Job: the pivot of a stop lever on a palletizing robot. The lever hangs from the side of the column and swings 15° each way when the waist reaches the end of its turn.

Datum is the machined face on the column. Behind it lies a reamed hole, 22 mm in diameter and 52 deep. In front hangs the lever, 50 mm thick with a 25 mm hole. It must swing freely by its own weight and must not come off. At a full-torque stop the lever loads the pin with about 9 kN, square to its axis, in the middle of the lever's thickness; allow double, 18 kN, for the impact. That happens seldom, but nothing may bend. Painted surroundings, indoors, no regular greasing. Quantity: 300 a year.

The pin is a short cantilever. With the lever centred in its play, 18 kN acts 25.5 mm in front of the column's face. The hole grips the pin from 0.5 mm behind the face, below its chamfer, so the 22 mm section there is bent with 18,000 × 26 / 1,045 = 448 MPa. Structural steel would yield, so I turn the pin from tempered 42CrMo4 bar.

The seat is 50 mm long and 0.05 mm oversize, ground for a press fit, with a 1 mm lead. In front of it the pin grows to 24.7 mm. That step lands on the column's face and sets the depth. It also leaves 0.3 mm of play in the lever's hole, enough for it to hang freely without grease or a bush.

The corner between seat and step lies right beside the section that carries the 448 MPa. A sharp corner would be a notch there, and a grinding wheel cannot leave one, so it has a radius of 0.4 mm. A sharp mouth of the column's hole would ride on this radius and hold the step off the face. I therefore ask the column's designer for a chamfer of 0.5 mm on that mouth, and no less. The step is 1.3 mm wide, so 0.8 mm of it still lands on the face.

The running length is 51 mm, which gives the 50 mm lever 1 mm of end play. A head of 34 mm, 6 thick, keeps it on. Pin and head are one piece, so no clip or screw can work loose under the shocks.

The model, in CadQuery:

```python
"""Stop pin."""

import cadquery as cq

PRESS = 0.05
LEAD = 1
LEVER = (60, 50, 355)
LEVER_PLAY = 0.3
LEVER_PIN_D, LEVER_PIN_SEAT, LEVER_PIN_DEPTH, LEVER_PIN_HEAD = 25, 22, 50, (34, 6)
LEVER_PIN_ROOT = 0.4  # radius between seat and step, left by the grinding wheel; it clears a chamfer of 0.5 on the column's hole
LEVER_PIN_TOP = LEVER[1] + 1

seat = (
    cq.Workplane("XY")
    .circle((LEVER_PIN_SEAT + PRESS) / 2)
    .extrude(-LEVER_PIN_DEPTH)
    .faces("<Z")
    .chamfer(LEAD)
)
journal = cq.Workplane("XY").circle((LEVER_PIN_D - LEVER_PLAY) / 2).extrude(LEVER_PIN_TOP)
head = (
    cq.Workplane("XY", origin=(0, 0, LEVER_PIN_TOP))
    .circle(LEVER_PIN_HEAD[0] / 2)
    .extrude(LEVER_PIN_HEAD[1])
    .faces("<Z")
    .chamfer(0.5)
    .faces(">Z")
    .chamfer(LEAD)
)

piece = seat.union(journal).union(head)
result = (
    piece.edges("%CIRCLE")
    .filter(lambda e: abs(e.Center().z) < 0.1)
    .sort(lambda e: e.radius())[0]
    .fillet(LEVER_PIN_ROOT)
)
```
